- One half of the fixed tube on which a small wheel roller turns; its twin fills the other half.
- Datum: the roller's middle, measured along its axis.
- The twin's end meets this part at 0. The wheel's lobe bears on it at 32 mm.
- An M4 screw runs through both halves and pulls the lobes together at 2 N m.
- Bearing: 6 mm bore, 5 mm wide, outer face at 30.2 mm. Its inner ring is 8.2 mm across and must slide on this part; the screw must never clamp it.
- The roller's core, 15 mm across, also ends at 30.2 mm and turns.
- Hall dust and dry courts.
- 8,800 a year.

The screw's pull decides the material. At 2 N m an M4 screw pulls with about 2 / (0.2 × 0.004) = 2,500 N. Between a 4.2 mm bore and a 5.99 mm outside only 14.3 mm² is left, so the stress is 174 MPa. The end that meets the twin has a 0.3 mm chamfer, which leaves 8.96 mm² and raises the stress there to 279 MPa. In 7075 that is a little over half of yield.

The same pull shortens each half by 174 × 32 / 71,700 = 0.08 mm. I leave 0.15 mm between shoulder and inner ring, so 0.07 mm remains when the screw is tight and the bearing stays free.

The shoulder is 8 mm across and can touch only the inner ring. Beyond it an 11 mm flange, 1.2 mm thick, spreads the load on the lobe and shields most of the bearing from dust. It clears the turning core by 0.6 mm.

All of this is round, so the sleeve is turned from bar, drilled and parted off, and then the flange is faced to length.

CAD program (build123d, mm):

```python
"""Roller sleeve."""

import math
from build123d import *

CORE_HALF = 30.2
ROLLER_BEARING = (6, 13, 5, 8.2)  # 686: bore, outside, width, over the inner ring
RING_SLIP = 0.01
SEAT = 32  # the lobe's face that the sleeve bears on
SLEEVE_BORE, SLEEVE_NOSE, SLEEVE_FLANGE, SLEEVE_FLANGE_T = 4.2, 8, 11, 1.2
SLEEVE_PLAY = 0.15  # before each inner ring; the axle, tightened to 2 N m, shortens each sleeve by 0.08 and never clamps through the balls


def chamfered(points):
    """An outline in which a corner (r, z, c) is broken by c."""
    out = []
    for k, p in enumerate(points):
        if not any(p[2:]):
            out.append(p[:2])
            continue
        for q in (points[k - 1], points[(k + 1) % len(points)]):
            share = p[2] / math.dist(p[:2], q[:2])
            out.append((p[0] + (q[0] - p[0]) * share, p[1] + (q[1] - p[1]) * share))
    return out


def half_section(*points):
    """The sketch of a round piece, as radius and height."""
    with BuildSketch(Plane.XZ) as section:
        Polygon(*chamfered(points), align=None)
    return section.sketch


shank, shoulder, flange = (ROLLER_BEARING[0] - RING_SLIP) / 2, CORE_HALF + SLEEVE_PLAY, SEAT - SLEEVE_FLANGE_T
with BuildPart() as sleeve:
    revolve(half_section((SLEEVE_BORE / 2, 0), (shank, 0, 0.3), (shank, shoulder), (SLEEVE_NOSE / 2, shoulder), (SLEEVE_NOSE / 2, flange), (SLEEVE_FLANGE / 2, flange, 0.3),
                         (SLEEVE_FLANGE / 2, SEAT, 0.4), (SLEEVE_BORE / 2, SEAT)), Axis.Z)

result = sleeve.part
```
